A standing robot figure has dark calves with white armour on the front and sides. This is the upper piece of that armour, the same for both legs.

Heights are from the floor; the leg's axis is the centre.

- Outer skin (half width / in front / behind): 44 / 57 / 63 mm at 265; 49 / 60 / 72 at 330; 50 / 61 / 65 at 378; 47 / 59 / 39 at 440.
- The lower armour piece ends at 273.6. The knee's flange begins at 432.
- The dark calf lies 4.5 mm under the skin. It has two M4 threaded bosses at height 318, 32 degrees either side of the front, with faces 3.9 mm under the skin.
- The back of the calf stays dark.
- Fine, crisp surface lines are wanted. The only load is visitors' hands.
- Quantity: six a year.

Six a year of a doubly curved shape do not pay for a mould, so the shell is printed. Resin gives the crisp lines; sanding and white paint finish it.

The wall is 3 mm, which leaves 1.5 mm to the calf. At each boss a 9.4 mm pad thickens it inward to 3.9 mm, so the screw clamps solid material and does not bend the shell. A flat seat 0.6 mm deep lets the screw head bear squarely on the curved skin.

The lower edge is at 274.4, for a 0.8 mm seam, and the top is level with the flange at 432. The rear edges run close to the leg's mid-plane and drift backward toward the knee, so the back stays dark. Two upright grooves, 50 degrees either side of the front, are 1.2 mm wide and 0.7 deep and leave 2.3 mm of wall.

The model, in build123d:

```python
"""Shin upper shell."""

import math
from collections import namedtuple
from functools import cache
from itertools import pairwise
from build123d import *

KNEE_Z = 495
LEFT, RIGHT = 1, -1
SIDE = {LEFT: "left", RIGHT: "right"}
SHELL = 3
CORE_GAP = 1.5
CORE = SHELL + CORE_GAP  # depths under the white skin
SEAM = 0.8
GROOVE_W = 1.2
GROOVE_DEEP = 0.7
SEAT_D, SEAT_DEEP, PAD_D, PAD_DEEP = 8.6, 0.6, 9.4, 3.9
CLEAR = {4: 4.5, 5: 5.5, 6: 6.6, 8: 9, 10: 11}  # ISO 273 medium
FAR = 400
LIMB_GAP = 63  # from the knee's axis down to the top of the calf
SHIN_TOP = KNEE_Z - LIMB_GAP
FOOT = ((2, -49, 49, -178, 62, -110, 3.0, 2.5), (28, -48, 48, -177, 64, -108, 3.0, 2.5), (44, -47, 47, -171, 64, -100, 3.0, 2.5),
        (54, -44, 44, -150, 63, -75, 2.8, 2.6), (64, -43, 43, -118, 62, -45, 2.6, 2.6), (77, -41, 41, -86, 60, -22, 2.4, 2.5),
        (98, -37, 37, -60, 50, -12, 2.3, 2.3), (112, -35, 35, -54, 37, -10, 2.2, 2.2), (130, -35, 35, -54, 33, -10, 2.2, 2.2))
SHIN = ((108, -35, 35, -54, 32, -10, 2.2, 2.2), (195, -38, 38, -55, 46, -10, 2.2, 2.6), (265, -44, 44, -57, 63, -7, 2.2, 2.8),
        (330, -49, 49, -60, 72, -6, 2.2, 2.8), (378, -50, 50, -61, 65, -7, 2.2, 2.6), (440, -47, 47, -59, 39, -10, 2.2, 2.1))
THIGH = ((544, -70, 59, -70, 58, -4, 2.2, 2.3), (630, -72, 66, -75, 62, -3, 2.2, 2.4), (710, -73, 71, -77, 67, -2, 2.3, 2.5),
         (790, -75, 76, -80, 74, 0, 2.3, 2.5), (862, -77, 80, -81, 80, 2, 2.2, 2.3))
SHIN_SEAM_Z = 274
SHIN_EDGE = ((-FAR, 100), (-2, 100), [(-2, 270), (2, 370), (12, 450)], (-FAR, 450))
SHIN_GROOVE_ANGLE = 50
SHIN_GROOVE_Z = 306
TORSO = ((1000, -146, 146, -119, 106, 10, 2.3, 3.4), (1030, -156, 156, -128, 111, 10, 2.3, 3.6), (1065, -159, 159, -130, 112, 10, 2.3, 3.6),
         (1140, -154, 154, -132, 111, 14, 2.3, 3.7), (1240, -153, 153, -132, 112, 14, 2.3, 3.7), (1310, -158, 158, -133, 113, 10, 2.7, 3.4),
         (1385, -162, 162, -132, 113, 8, 2.8, 3.0), (1425, -166, 166, -125, 112, 10, 2.6, 2.7), (1462, -186, 186, -113, 108, 15, 2.15, 2.3),
         (1497, -208, 208, -96, 101, 18, 2.05, 2.1), (1526, -206, 206, -77, 89, 20, 2.0, 2.0), (1547, -184, 184, -66, 80, 25, 1.95, 2.1),
         (1564, -140, 140, -57, 72, 26, 1.8, 2.1), (1574, -88, 88, -53, 67, 20, 1.8, 2.1), (1587, -63, 63, -51, 63, 14, 1.9, 2.1),
         (1608, -53, 53, -53, 57, 6, 2.0, 2.0))
HEAD = ((1594, -55, 55, -56, 60, 4, 2.0, 2.2), (1606, -55, 55, -66, 60, 4, 1.8, 2.2), (1614, -55, 55, -98, 60, 2, 1.6, 2.2),
        (1628, -55, 55, -110, 60, -6, 1.7, 2.2), (1650, -57, 57, -116, 59, -20, 2.1, 2.3), (1688, -62, 62, -119, 60, -32, 2.7, 2.4),
        (1728, -64, 64, -118, 60, -38, 2.9, 2.3), (1765, -62, 62, -119, 55, -40, 2.7, 2.0), (1796, -57, 57, -115, 46, -38, 2.4, 2.0),
        (1820, -49, 49, -100, 35, -33, 2.2, 2.1), (1836, -35, 35, -76, 17, -30, 2.0, 2.0), (1845, -20, 20, -55, -4, -30, 2.0, 2.0),
        (1848, -5, 5, -36, -24, -30, 2.0, 2.0))
UPPER_ARM = ((-240, -35, 35, -38, 38, 0, 2.1, 2.1), (-150, -36, 36, -39, 39, 0, 2.1, 2.1), (-60, -36, 36, -39, 39, 0, 2.1, 2.1),
             (36, -34, 34, -37, 37, 0, 2.1, 2.1))
FOREARM = ((-248, -22, 22, -23, 23, 0, 2.0, 2.0), (-200, -25, 25, -27, 27, 0, 2.0, 2.0), (-130, -32, 32, -35, 34, 0, 2.0, 2.0),
           (-65, -35, 35, -39, 35, 0, 2.0, 2.0), (4, -33, 33, -35, 33, 0, 2.0, 2.0))
PALM = ((-98, -10, 9, -35, 35, 0, 6.0, 6.0), (-78, -11, 10, -37, 37, 0, 5.0, 5.0), (-52, -15, 13, -38, 36, 0, 3.0, 3.0),
        (-30, -16, 15, -31, 29, 0, 2.4, 2.4), (-10, -16, 16, -19, 19, 0, 2.0, 2.0))


def around(angle, *heights):
    return [((0, 0, z), (math.sin(math.radians(angle)), -math.cos(math.radians(angle)), 0)) for z in heights]


def in_front(*places):
    return [((x, 0, z), (0, -1, 0)) for x, z in places]


def behind(*places):
    return [((x, 0, z), (0, 1, 0)) for x, z in places]


def at_side(*places, side=LEFT):
    return [((0, y, z), (side, 0, 0)) for y, z in places]


def on_top(*places):
    return [((x, y, 0), (0, 0, 1)) for x, y in places]


def both(rays):
    return rays + [((-x, y, z), (-u, v, w)) for (x, y, z), (u, v, w) in rays]


Panel = namedtuple("Panel", "form way screws")  # way: where it comes from
PANELS = {
    "Foot cover": Panel(FOOT, (0, 0, 1), both(at_side((10, 34), (-96, 29)))),
    "Shin upper shell": Panel(SHIN, (0, -1, 0.6), both(around(32, 318))),
    "Shin lower shell": Panel(SHIN, (0, -1, 0), both(around(22, 258))),
    "Thigh band": Panel(THIGH, (0, 0, -1), around(135, 684) + around(-140, 684)),
    "Thigh front shell": Panel(THIGH, (0.37, -0.93, 0), around(-61, 809, 720) + around(103, 809, 720)),
    "Thigh rear shell": Panel(THIGH, (-0.37, 0.93, 0), around(140, 805, 726) + around(-130, 805, 726)),
    "Thigh inner shell": Panel(THIGH, (-1, 0.2, 0), around(-35, 644, 565) + around(-150, 636)),
    "Thigh outer shell": Panel(THIGH, (0.86, 0.5, 0), around(68, 644, 565) + around(155, 636)),
    "Abdomen panel": Panel(TORSO, (0, -1, 0), both(in_front((32, 1258), (53, 1143), (54, 1043)))),
    "Lumbar panel": Panel(TORSO, (0, 1, 0), both(behind((48, 1294), (48, 1046)))),
    "Abdomen side panel": Panel(TORSO, (0.6, -0.8, 0), in_front((57, 1279), (77, 1029)) + at_side((-38, 1220), (-40, 1066))),
    "Flank lower panel": Panel(TORSO, (0.7, 0.7, 0), at_side((8, 1085), (62, 1072), (62, 1086)) + behind((75, 1178))),
    "Flank upper panel": Panel(TORSO, (0.7, 0.7, 0), at_side((58, 1286)) + behind((75, 1202))),
    "Chest lower panel": Panel(TORSO, (0.7, -0.7, 0), in_front((14, 1376), (14, 1321)) + at_side((4, 1356), (-34, 1248))),
    "Chest upper panel": Panel(TORSO, (0.6, -0.8, 0.1), in_front((15, 1397), (18, 1494), (141, 1497)) + at_side((-16, 1395))),
    "Collar panel": Panel(TORSO, (0, -0.6, 0.8), in_front((14, 1528), (139, 1526)) + on_top((127, 4))),
    "Back lower panel": Panel(TORSO, (0.3, 0.95, 0), behind((16, 1348), (128, 1348))),
    "Back upper panel": Panel(TORSO, (0.3, 0.8, 0.5), behind((72, 1397), (16, 1520), (134, 1510))),
    "Shoulder cap": Panel(TORSO, (0.5, 0, 0.85), at_side((-39, 1470), (75, 1480)) + on_top((184, 8), (162, 26))),
    "Face mask": Panel(HEAD, (0, -1, 0), both(at_side((-76, 1716)))),
    "Crown panel": Panel(HEAD, (0, 0, 1), both(on_top((16, 8)))),
    "Skull panel": Panel(HEAD, (1, 0.1, 0), at_side((-57, 1778), (3, 1671)) + behind((16, 1760))),
    "Jaw panel": Panel(HEAD, (1, 0, 0), at_side((-54, 1648), (-20, 1698), (-57, 1710))),
    "Arm front shell": Panel(UPPER_ARM, (-0.41, -0.91, 0), around(-20, -90, -161) + around(-90, -130)),
    "Arm rear shell": Panel(UPPER_ARM, (0.41, 0.91, 0), around(78, -148) + around(104, -156) + around(190, -84, -155)),
    "Forearm outer shell": Panel(FOREARM, (0.5, 0.87, 0), around(85, -35, -188) + around(222, -125)),
    "Forearm inner shell": Panel(FOREARM, (-0.5, -0.87, 0), around(-12, -53) + around(0, -194)),
}
PANEL_LEAN = {"Face mask": (-30, 0, 0), "Foot cover": (-69, 0, 0), "Arm front shell": (-35, 25, -35), "Arm rear shell": (29, -33, 4),
              "Forearm outer shell": (-30, -24, 50), "Forearm inner shell": (-35, -22, 27), "Lumbar panel": (0, -90, 0),
              "Abdomen side panel": (0, 0, 16), "Chest lower panel": (-84, -18, 20)}


def eased(rows, step):
    """Rows at even steps along the surface, on curves through the given rows without overshoot, then smoothed, which lowers their peaks a little."""
    spans = [math.hypot(b[0] - a[0], max(abs(v - u) for u, v in zip(a[1:5], b[1:5]))) for a, b in pairwise(rows)]
    rates = [[(v - u) / h for u, v in zip(a, b)] for (a, b), h in zip(pairwise(rows), spans)]
    slopes = [rates[0], *([2 * p * q / (p + q) if p * q > 0 else 0 for p, q in zip(a, b)] for a, b in pairwise(rates)), rates[-1]]
    count, out = max(round(sum(spans) / step), 12), []
    for i in range(count + 1):
        s, k = i * sum(spans) / count, 0
        while k < len(spans) - 1 and s > spans[k]:
            s, k = s - spans[k], k + 1
        t, h = s / spans[k], spans[k]
        out.append([(1 + 2 * t) * (1 - t) ** 2 * a + t * (1 - t) ** 2 * h * p + t * t * (3 - 2 * t) * b + t * t * (t - 1) * h * q
                    for a, b, p, q in zip(rows[k], rows[k + 1], slopes[k], slopes[k + 1])])
    for _ in range(2):
        out = [out[0], *([(p + 2 * q + r) / 4 for p, q, r in zip(*three)] for three in zip(out, out[1:], out[2:])), out[-1]]
    return out


def ring(row, angles):
    """Points round one row; angles count from the front toward +x."""
    z, x0, x1, front, back, widest, n_front, n_back = row
    points = []
    for angle in angles:
        s, c = math.sin(math.radians(angle)), math.cos(math.radians(angle))
        depth, n = (widest - front, n_front) if c > 0 else (back - widest, n_back)
        size = (abs(s) ** n + abs(c) ** n) ** (-1 / n)
        points.append(Vector((x0 + x1) / 2 + (x1 - x0) / 2 * s * size, widest - depth * c * size, z))
    return points


def lofted(rings, within=0.04):
    wall = Face.make_surface_from_array_of_points([[*points, points[0]] for points in rings], tol=within, min_deg=3, max_deg=3)
    return Solid(Shell([wall, *(Face(Wire([rim])) for rim in wall.edges() if rim.is_closed)]))


@cache
def form(rows, inset=0):
    """The smooth solid through the rows, or the one that lies inset under its skin."""
    step, count = {TORSO: (10, 48), HEAD: (7, 36), FOOT: (6, 40), PALM: (7, 40)}.get(rows, (20, 24))
    rings = [ring(row, [180 + 360 * k / count for k in range(count)]) for row in eased(rows, step)]
    moved = []
    for i, points in enumerate(rings):
        below, above = rings[max(i - 1, 0)], rings[min(i + 1, len(rings) - 1)]
        moved.append([p - (points[(k + 1) % count] - points[k - 1]).cross(above[k] - below[k]).normalized() * inset for k, p in enumerate(points)])
    for end in (0, -1):
        level = sum(p.Z for p in moved[end]) / count
        moved[end] = [Vector(p.X, p.Y, level) for p in moved[end]]
    return lofted(moved)


def outline(points, corner=0):
    edges, last = [], points[0]
    for item in (*points[1:], points[0]):
        if isinstance(item, list):
            edges.append(Edge.make_spline([Vector(p) for p in (last, *item)]))
        elif item != last:
            edges.append(Edge.make_line(last, item))
        last = item[-1] if isinstance(item, list) else item
    shape = Face(Wire(edges))
    return shape.fillet_2d(corner, shape.vertices()) if corner else shape


def seen_from(angle, points, start=0, corner=0):
    """All that lies within an outline as seen from that angle (0: x and z from the front; 90: y and z from the left), from start outward."""
    s, c = math.sin(math.radians(angle)), math.cos(math.radians(angle))
    view = Plane((0, 0, 0), x_dir=(c, s, 0), z_dir=(s, -c, 0)).offset(start)
    return Solid.extrude(view * outline(points, corner), view.z_dir * (FAR - start))


def block(x=(-FAR, FAR), y=(-FAR, FAR), z=(-FAR, 5 * FAR)):
    return Solid.make_box(x[1] - x[0], y[1] - y[0], z[1] - z[0], Plane((x[0], y[0], z[0])))


def rod(plane, d, start, end):
    return Solid.make_cylinder(d / 2, end - start, plane.offset(start))


def turned(points):
    """A solid of revolution about z from (radius, z) points."""
    return Solid.revolve(Face(Wire.make_polygon([(r, 0, z) for r, z in points])), 360, Axis.Z)


def on_skin(rows, rays):
    """A plane where each ray leaves a form, its z pointing outward."""
    wall, found = form(rows).faces().filter_by(GeomType.BSPLINE)[0], []
    for origin, way in rays:
        point, normal = max(wall.find_intersection_points(Axis(origin, way)), key=lambda hit: hit[0].dot(Vector(way)))
        found.append(Plane(point, z_dir=normal * math.copysign(1, normal.dot(Vector(way)))))
    return found


@cache
def spots(panel):
    return on_skin(PANELS[panel].form, PANELS[panel].screws)


def keep(*regions):
    for region in regions:
        add(region, mode=Mode.INTERSECT)


def remove(*tools):
    add([lump for tool in tools for lump in tool.solids()], mode=Mode.SUBTRACT)


def skin(rows, *regions):
    """The white shell of a form, within the regions."""
    add(form(rows))
    keep(*regions)
    remove(form(rows, SHELL))


def grooves(floor, *blades):
    for blade in blades:
        remove(blade - floor)


def blade_at(angle, low, high):
    return block((-GROOVE_W / 2, GROOVE_W / 2), (-FAR, 0), (low, high)).rotate(Axis.Z, angle)


def screw_seats(places):
    """A pad inside, a flat seat outside and a clearance hole for each screw."""
    add([rod(spot, PAD_D, -PAD_DEEP, -SHELL / 2 - SEAT_DEEP) for spot in places])
    seat = turned(((0, -CORE), (CLEAR[4] / 2, -CORE), (CLEAR[4] / 2, -SEAT_DEEP), (SEAT_D / 2, -SEAT_DEEP), (SEAT_D / 2, CORE), (0, CORE)))
    remove(*(spot * seat for spot in places))


def panel_place(name, side=LEFT):
    x, y, z = PANEL_LEAN.get(name, (0, 0, 0))
    return Rot(x, side * y, side * z).inverse()


def finish_panel(name):
    """Cuts the screw seats, and brings the panel to its own axes."""
    screw_seats(spots(name))
    if name in PANEL_LEAN:
        add(panel_place(name).inverse() * solid(), mode=Mode.REPLACE)


with BuildPart() as shell:
    skin(SHIN, block(z=(SHIN_SEAM_Z + SEAM / 2, SHIN_TOP)), seen_from(90, SHIN_EDGE, -FAR))
    grooves(form(SHIN, GROOVE_DEEP), *(blade_at(side * SHIN_GROOVE_ANGLE, SHIN_GROOVE_Z, SHIN_TOP + 1) for side in SIDE))
    finish_panel("Shin upper shell")

result = shell.part
```
